Two of these, hinged together, pull a pair of KF25 vacuum flanges onto a centring ring. The budget allows one shaping tool. We need 6,000 a year.

Measured from the port's axis and the clamp's split plane:
- Flange rims are 40 mm across, with 15° backs and 28 mm hubs. The pair is 9.8 mm wide at the rim once seated, and wider before.
- Hinge pin: 4.5 mm, parallel to the port, on the split plane 30.5 mm out.
- Opposite, an M5 bolt swings on a 3.5 mm pin, 31.8 mm out and 5.8 mm from the split. Its eye is 4.8 mm thick. It passes both halves and carries a 12 mm washer.
- The bolt pulls with up to 1,000 N.
- The washer must not slip off outwards while tight.
- The clamp must open far enough to come off sideways.

One die means both halves must be the same casting. I set two knuckles off centre, so that when one half is turned over they fall between the other's, with 0.45 mm of play. Both lugs are drilled for the bolt's pin, and one hole stays empty.

A380 die casts well in this shape. The ring is 50.5 mm across and 16.5 mm wide, with 1° of draft. Its groove has 15° flanks, 9.8 mm apart at 40 mm, and a root of 44.5 mm, which leaves 3 mm behind it. Towards the ends the groove flares, so it passes over a joint that isn't squeezed yet.

The lug has an open slot, 5.2 mm wide at the split, and a 1.3 mm lip that holds the washer in. Each lug's tip stands back 1.2 mm from the split, so the halves can still close on a seated joint.

The crown is the weak spot. At the full 1,000 N its inner edges may yield, which needs a test.

The part in FreeCAD (millimetres):

```python
"""Clamp half."""

import math

import FreeCAD as App
import Part
from FreeCAD import Vector

KF_D = 40
KF_TAPER = 15
PORT_D = 25.4
DRAFT = 1
CLAMP_D, CLAMP_BORE, CLAMP_W, CLAMP_R = 50.5, 31, 16.5, 0.6
GROOVE_W, GROOVE_D, GROOVE_R = 9.8, 44.5, 1  # ISO 2861 groove: width at the flanges' rim, and root
FLARE, FLARE_SHIFT = 0.6, 3  # its ends are wider by so much a side, to pass over a joint that isn't squeezed yet
HINGE_X, KNUCKLE_R, KNUCKLE_GAP, KNUCKLE_PLAY, HEEL_R = -30.5, 7, 1, 0.45, 2
PIN_D = 4.5
LUG_X, LUG_H, LUG_GAP, TOE_W, TOE_H = 40, 11.5, 1.9, 2, 1.3
TAKE_UP = 1  # degrees that each half shuts past a full joint before the lugs meet
PIVOT_X = 31.8
PIVOT_Y = 5.8
PIVOT_D = 3.5
SLOT_X, SLOT_W = 24.5, 5.2
ROOF, TIP_GAP = KNUCKLE_R + KNUCKLE_GAP, (LUG_X - HINGE_X) * math.tan(math.radians(TAKE_UP))
SLANT = math.asin((CLAMP_D / 2 - KNUCKLE_R) / -HINGE_X)  # the clamp's back, from knuckle to ring
KF_SLOPE, LEAN = math.tan(math.radians(KF_TAPER)), math.tan(math.radians(DRAFT))


def clamp_outline():
    """Ring, knuckle and lug of one half, seen along the port."""
    normal = Vector(-math.sin(SLANT), math.cos(SLANT), 0)
    knuckle, shoulder = Vector(HINGE_X, 0, 0) + normal * KNUCKLE_R, normal * (CLAMP_D / 2)
    neck = Vector((CLAMP_D**2 / 4 - LUG_H**2) ** 0.5, LUG_H, 0)
    heel = Vector(-CLAMP_BORE / 2 - KNUCKLE_R * LEAN, -KNUCKLE_R, 0)
    jaw = Vector((CLAMP_BORE**2 / 4 - LUG_GAP**2) ** 0.5, LUG_GAP, 0)
    start, sole = Vector(-CLAMP_BORE / 2, 0, 0), Vector(HINGE_X, -KNUCKLE_R, 0)
    wire = Part.Wire([
        Part.makePolygon([start, heel, sole]),
        Part.Arc(sole, Vector(HINGE_X - KNUCKLE_R, 0, 0), knuckle).toShape(),
        Part.makeLine(knuckle, shoulder),
        Part.Arc(shoulder, Vector(0, CLAMP_D / 2, 0), neck).toShape(),
        Part.makePolygon([
            neck,
            Vector(LUG_X - TOE_W, LUG_H, 0),
            Vector(LUG_X - TOE_W * 2 / 3, LUG_H + TOE_H, 0),
            Vector(LUG_X - (LUG_H + TOE_H) * LEAN, LUG_H + TOE_H, 0),
            Vector(LUG_X, TIP_GAP, 0),
            jaw,
        ]),
        Part.Arc(jaw, Vector(0, CLAMP_BORE / 2, 0), start).toShape(),
    ])
    face = Part.Face(wire).translated(Vector(0, 0, -CLAMP_W))
    outline = face.extrude(Vector(0, 0, 2 * CLAMP_W))
    return outline.makeFillet(HEEL_R, [e for e in outline.Edges if (e.CenterOfMass - heel).Length < 0.01])


def groove_sweep(width, splay):
    """A groove with 15 degree flanks round half a ring; it splays out through the knuckles, so that they swing clear of the flange."""
    mouth, root = (width / 2 + (KF_D - d) / 2 * KF_SLOPE for d in (PORT_D, GROOVE_D))
    bend = math.radians(90 - KF_TAPER)
    x, z = GROOVE_D / 2 - GROOVE_R, root - GROOVE_R * math.tan(bend / 2)  # centre of the root's rounding
    upper = [Vector(x + GROOVE_R * math.cos(a), 0, z + GROOVE_R * math.sin(a)) for a in (0, bend / 2, bend)]
    lower = [Vector(p.x, 0, -p.z) for p in upper]
    profile = Part.Face(Part.Wire([
        Part.makePolygon([lower[2], Vector(PORT_D / 2, 0, -mouth), Vector(PORT_D / 2, 0, mouth), upper[2]]),
        Part.Arc(*upper).toShape(),
        Part.makeLine(upper[0], lower[0]),
        Part.Arc(*lower).toShape(),
    ]))
    ring = profile.revolve(Vector(0, 0, 0), Vector(0, 0, 1), 180)
    tail = profile.rotated(Vector(0, 0, 0), Vector(0, 1, 0), 180).extrude(Vector(-splay, -1, 0) * (2 * ROOF))
    return ring.fuse(tail).removeSplitter()


def clamp_groove():
    """It bears on the flanges over its middle 90 degrees, and flares from there to both ends."""
    flare = groove_sweep(GROOVE_W + 2 * FLARE, KF_SLOPE / 2).translated(Vector(0, -FLARE_SHIFT, 0))
    return groove_sweep(GROOVE_W, KF_SLOPE).fuse(flare).removeSplitter()


def lug_slot():
    """Slot through the lug, open at its tip and narrower towards the joint."""
    sections = []
    for y, inset in ((2 * LUG_H, 0), (-1, (2 * LUG_H + 1) * math.tan(math.radians(2 * DRAFT)))):
        full = SLOT_W / 2 + 4 * LUG_H * LEAN
        r, x, end = full - inset, SLOT_X + full, 2 * LUG_X - SLOT_X
        sections.append(Part.Wire([
            Part.Arc(Vector(x, y, r), Vector(x - r, y, 0), Vector(x, y, -r)).toShape(),
            Part.makeLine(Vector(x, y, -r), Vector(end, y, -r)),
            Part.makeLine(Vector(end, y, -r), Vector(end, y, r)),
            Part.makeLine(Vector(end, y, r), Vector(x, y, r)),
        ]))
    return Part.makeLoft(sections, True, True)


def clamp_casting():
    """Drawn from its die along y. Turned over about x, its two knuckles fall between those of its twin."""
    side, layer, top = CLAMP_W / 2, CLAMP_W / 4, CLAMP_D
    outline = clamp_outline()

    taper = 2 * ROOF * LEAN
    inset = KNUCKLE_PLAY / 2 - ROOF * LEAN
    knuckles = []
    for low, high in ((ROOF * LEAN - side, -layer - inset), (inset, layer - inset)):
        points = [(-ROOF, low + taper), (ROOF, low), (ROOF, high), (-ROOF, high - taper), (-ROOF, low + taper)]
        face = Part.Face(Part.makePolygon([Vector(0, y, z) for y, z in points]))
        knuckles.append(face.extrude(Vector(-CLAMP_D, 0, 0)).common(outline))

    points = [(0, -side), (top, top * LEAN - side), (top, side - top * LEAN), (0, side), (0, -side)]
    face = Part.Face(Part.makePolygon([Vector(-CLAMP_D, y, z) for y, z in points]))
    part = face.extrude(Vector(2 * CLAMP_D, 0, 0)).common(outline).removeSplitter()
    back = [e for e in part.Edges if e.BoundBox.YMax > CLAMP_D / 2 - CLAMP_R]
    part = part.makeFillet(CLAMP_R, back)
    part = part.cut(Part.makeBox(CLAMP_D, 2 * ROOF, 2 * CLAMP_W, Vector(-CLAMP_D, -ROOF, -CLAMP_W)))
    part = part.multiFuse(knuckles).removeSplitter()
    part = part.cut(clamp_groove())
    return part.cut(lug_slot()).removeSplitter()


part = clamp_casting()
for x, y, d in ((HINGE_X, 0, PIN_D), (PIVOT_X, PIVOT_Y, PIVOT_D)):
    part = part.cut(Part.makeCylinder(d / 2, 2 * CLAMP_W, Vector(x, y, -CLAMP_W)))

result = part.removeSplitter()
Part.show(result)
```
